One propeller lifts a 26.5 g toy ball, so it must give about 0.26 N in hover, a little more to climb. The motor offers 1.4 mN m at roughly 22,000 rpm, clockwise seen from above.

It goes on a 1.2 mm steel shaft from below. Measure from the underside of the shaft's 2.2 mm stop ring. A straight knurl, 1.38 mm over its crests, lies 0.5 to 2.5 mm below that face. A fixed column begins 4.8 mm below it. A lamp board circles the propeller the other way, its inner edge on a sphere of 34.5 mm radius centred on the axis 12.2 mm above the face.

Children's toy, so expect knocks. 300,000 a year, cheap.

A wide disc needs the least power, so the blades go out to 59 mm diameter, where the tips still clear the lamp board by 2.2 mm. The ideal power for 0.26 N through that disc is 1.6 W, and the motor gives 1.4 mN m × 2,300 rad/s = 3.2 W, which leaves room for blade losses.

There are two blades. Pitch falls from 30° at the root to 9.5° at the tip, since the tip moves fastest, and the chord peaks at 8.1 mm at 14 mm radius. Blades are 1.0 to 0.8 mm thick, with blunt 0.5 mm edges that fill in the mould and are kinder to fingers.

Polypropylene flexes in a knock. The mould parts round the blades' edges. The hub, 4.4 x 3.5 mm, has a 1.17 mm bore that the knurl bites into. It stops against the ring, which also takes the lift, and ends 1.3 mm above the column.

CAD program (build123d, mm):

```python
"""Propeller. Z = 0 is the centre of the lamp board's sphere, 12.2 mm above the underside of the stop ring; Z points up."""

import math
from functools import cache
from build123d import *

PLATE_T = 0.3
FLOOR_Z = 9.3
MOTOR_L = 20
MOTOR_NOSE = 0.5
STOP_RING_L = 0.5
STOP_RING_PLAY = 0.2
MOTOR_Z = FLOOR_Z - PLATE_T
NOSE_Z = MOTOR_Z - MOTOR_L - MOTOR_NOSE
BLADE = [(1.2, 3.0, 1.0, 30, -13.8), (4, 5.0, 0.95, 30, -13.6), (8, 7.6, 0.95, 25, -13.3), (14, 8.1, 0.9, 18, -13.0),
         (19, 7.2, 0.9, 14, -12.85), (24, 6.0, 0.85, 11.5, -12.75), (27.5, 4.5, 0.85, 10, -12.65), (29.5, 2.8, 0.8, 9.5, -12.6)]
PROP_TOP = NOSE_Z - STOP_RING_PLAY - STOP_RING_L
PROP_HUB_D, PROP_HUB_L, PROP_BORE = 4.4, 3.5, 1.17
BLADE_EDGE, BLADE_CAMBER = 0.5, 0.06


def polar(radius, angle):
    return radius * math.cos(math.radians(angle)), radius * math.sin(math.radians(angle))


def turned(points):
    """A body of revolution about Z from (radius, height) points."""
    with BuildPart(mode=Mode.PRIVATE) as body:
        with BuildSketch(Plane.XZ):
            Polygon(*points, align=None)
        revolve(axis=Axis.Z)
    return body.part


def blade_line(row, lift=0.0, bulge=0.0):
    """Leading edge, middle and trailing edge of a blade section."""
    r, chord, _, pitch, z = row
    y, rise = polar(chord / 2, pitch)
    return (r, -y, z + rise + lift), (r, 0, z + BLADE_CAMBER * chord + bulge), (r, y, z - rise + lift)


def blade_section(row):
    half = row[2] / 2 / math.cos(math.radians(row[3]))
    upper, lower = blade_line(row, BLADE_EDGE / 2, half), blade_line(row, -BLADE_EDGE / 2, -half)
    return Face(Wire([Edge.make_three_point_arc(*upper), Edge.make_line(upper[2], lower[2]), Edge.make_three_point_arc(*lower[::-1]), Edge.make_line(lower[0], upper[0])]))


@cache
def make_propeller():
    r, bore, bottom = PROP_HUB_D / 2, PROP_BORE / 2, PROP_TOP - PROP_HUB_L
    with BuildPart(mode=Mode.PRIVATE) as blade:
        loft([blade_section(row) for row in BLADE])
    with BuildPart() as propeller:
        # The hub is pressed onto the knurl as far as the shaft's stop ring, with the shaft's rear end on an anvil
        add(turned([(0, bottom), (r - 0.05, bottom), (r, BLADE[0][4]), (r - 0.05, PROP_TOP), (0, PROP_TOP)]))
        with PolarLocations(0, 2):
            add(blade.part)
        add(turned([(0, bottom), (bore, bottom), (bore, PROP_TOP - 0.3), (bore + 0.2, PROP_TOP), (0, PROP_TOP)]), mode=Mode.SUBTRACT)
    return propeller.part


result = make_propeller()
```
